A telescopic table carries storage boxes 800 mm long and up to 50 kg. Something at each end must keep the box from sliding off along the table's travel; 200 pieces a year.

From the table's centre, x along the travel: the table is 4.76 mm thick, ends at x 436 and is 224 mm wide there. It has two 5.5 mm holes at x 417.7, 65 mm to either side of the centre line, open from below. Leave the box 5 mm of play at each end, and let one that lands a little further off settle into place.

The table runs in under shelved boxes with 20 mm of room above it. If a box snags, the drive can push with 740 N for a moment.

The stop must be low enough to pass under a box, yet catch one that lands askew. A bar 25.4 x 12.7 mm, sawn 180 mm long from 6061-T6, stands 12.7 mm high and leaves 7.3 mm below the shelved box.

Its inner face comes to x 405, the 5 mm of play asked for. A 4 mm bevel on the upper inner edge guides in a box that is up to 9 mm off.

Two M5 holes are tapped right through, so screws from below leave nothing on top to catch. The 740 N acts at most 8.7 mm up, under the bevel. Tilting about the outer edge, 12.7 mm from the screws, it pulls them with 740 x 8.7/12.7 = 507 N, or 250 N each.

The model, in FreeCAD:

```python
"""Box stop. Lies across an end of the table and holds the box along the table's travel; the bevel, toward -x, settles it between the two stops.
The origin is the middle of the underside, which lies on the table's top at x 417.7; the stop at the other end is turned by half a turn."""

import FreeCAD as App
import Part
from FreeCAD import Vector

BOX_STOP = (25.4, 180, 12.7)
BOX_STOP_BEVEL = 4
BOX_STOP_SCREW_Y = 65

length, width, height = BOX_STOP
stop = Part.makeBox(length, width, height, Vector(-length / 2, -width / 2, 0))
bevel_edges = [
    e for e in stop.Edges
    if e.CenterOfMass.isEqual(Vector(-length / 2, 0, height), 1e-4)
]
stop = stop.makeChamfer(BOX_STOP_BEVEL, bevel_edges)
for y in (-BOX_STOP_SCREW_Y, BOX_STOP_SCREW_Y):
    stop = stop.cut(Part.makeCylinder(5 / 2, height + 2, Vector(0, y, -1)))

result = stop
Part.show(result)
```
